- A mower's front track wheel has an M16 axle in open slots. At each end of the axle, this part lets an M10 threaded rod push the axle forward to tighten the track.
- Datum: the axle's centre, and the beam's outer face on which the part lies.
- The rod runs rearward, square to the axle, 12 mm out from the face. Its tip stops 9 mm behind the axle's centre.
- The axle's head or nut clamps the part against the beam with about 31 kN.
- Track pull on the wheel reaches about 1.1 kN plus pretension, shared by two of these.
- Mud, and years between adjustments.
- 1,200 a year.

It has to be a thick washer with a thread in its side. A slice of 32 mm round S235 bar, 20 mm long, does both jobs. The rod's 12 mm offset leaves 7 mm of metal under an M10 hole and 3 mm over it.

A central 17 mm axle hole would leave only 7.5 mm of wall for the thread. I bore it 4 mm off centre, which gives 11.5 mm on the rod's side, more than one diameter, and still 3.5 mm on the other. The rod's tip at 9 mm stays clear of the hole's edge at 8.5.

Clamping is the larger load. Under the axle's 24 mm head π/4 × (24² − 17²) = 225 mm² bears, so 31 kN gives 138 MPa, under the yield of 225 that S235 has in bar this thick. Sawing, then drilling and tapping in one jig, keeps the two holes true to each other.

The part in build123d (millimetres):

```python
"""Tension eye."""

from build123d import *

AXLE_HOLE = 17
EYE_D = 32
EYE_W = 20
ROD_X = 12
EYE_OFFSET = 4  # the eye is bored off centre, which leaves one diameter of thread for its rod


def holes(plane, points, diameter, reach=15):
    """Holes through the part in hand, reaching to both sides of a plane."""
    discs = [plane * Face(Wire.make_circle(diameter / 2, Plane((u, v, 0)))) for u, v in points]
    extrude(discs, amount=reach, both=True, mode=Mode.SUBTRACT)


def rod(start, way, diameter, length, mode=Mode.ADD):
    add(Solid.make_cylinder(diameter / 2, length, Plane(start, z_dir=way)), mode=mode)


with BuildPart() as p:
    rod((0, EYE_OFFSET, 0), (0, 0, 1), EYE_D, EYE_W)
    holes(Plane.XY, [(0, 0)], AXLE_HOLE, EYE_W)
    rod((0, 0, ROD_X), (0, 1, 0), 10, EYE_D, Mode.SUBTRACT)

result = p.part
```
